Customers screw their load onto an M12 x 1.25 male thread at the front of our cylinder rod and lock it with a thin nut, 6 mm high. Your part provides that thread.

It seats on the front face of a tube, 15.9 mm outside, which is tapped M12 x 1 to a depth of 18 mm. The tube's surface must not be gripped, so the part itself has to be held with a spanner while it is screwed in and whenever the lock nut is tightened. For a seal change the front block is drawn off over it, so it may be no thicker than 16 mm anywhere. It sees 1,360 N of push and pull, and 20 N sideways at the tip. The air carries dust and some oil mist. We need 800 a year.

Two threads on one axis with a shoulder between them is a lathe job. I use 11SMnPb30, which cuts clean threads, and nickel-plate it, since plain free-cutting steel would rust.

The tail is 15 mm long with an M12 x 1 thread, so it cannot bottom in the 18 mm hole. The middle is 15.9 mm in diameter, flush with the tube, and 12.5 mm long. Two flats, 14 mm across and 8 mm long, take a spanner; their 45° run-outs avoid a sharp step when the seal passes.

The M12 x 1.25 stud is 25 mm long and leaves room for the load's thread beyond the lock nut.

Behind each thread a neck, 10 mm in diameter and 2.5 mm long, lets the mating part seat fully on the shoulder. These necks are the weakest sections: 1,360 / 78.5 = 17 MPa, plus at most 20 x 40 / 98 = 8 MPa from the side force, at the rear neck.

The model, in CadQuery:

```python
"""Rod end. The face that seats on the rod is at z = 0."""

import cadquery as cq

BREAK = 0.3
ROD_SIZE = 16
ROD_D = ROD_SIZE - 0.1
TAIL_THREAD = 12
TAIL_LENGTH = 15
END_LENGTH, END_FLATS, END_FLAT_LENGTH = 12.5, 14, 8
STUD_THREAD = 12
STUD_LENGTH = 25
STUD_CHAMFER = 1
NECK_D, RELIEF = 10, 2.5  # thread run-outs


def half_section(*corners):
    """The face to revolve about z, from (diameter, z) corners."""
    return cq.Workplane("XZ").polyline([(d / 2, z) for d, z in corners]).close()


tip, flat_end = END_LENGTH + STUD_LENGTH, END_LENGTH - END_FLAT_LENGTH
end = half_section(
    (0, -TAIL_LENGTH), (TAIL_THREAD - 2 * STUD_CHAMFER, -TAIL_LENGTH), (TAIL_THREAD, STUD_CHAMFER - TAIL_LENGTH), (TAIL_THREAD, -RELIEF), (NECK_D, -RELIEF), (NECK_D, 0),
    (ROD_D - 2 * BREAK, 0), (ROD_D, BREAK), (ROD_D, END_LENGTH - BREAK), (ROD_D - 2 * BREAK, END_LENGTH), (NECK_D, END_LENGTH), (NECK_D, END_LENGTH + RELIEF), (STUD_THREAD, END_LENGTH + RELIEF),
    (STUD_THREAD, tip - STUD_CHAMFER), (STUD_THREAD - 2 * STUD_CHAMFER, tip), (0, tip),
).revolve(360, (0, 0), (0, 1))

flat = (
    cq.Workplane("XZ")
    .polyline([(END_FLATS / 2, END_LENGTH), (END_FLATS / 2, flat_end), (END_FLATS / 2 + 2, flat_end - 2), (END_FLATS / 2 + 2, END_LENGTH)])
    .close()
    .extrude(ROD_SIZE, both=True)
)

result = end.cut(flat).cut(flat.mirror("YZ"))
```
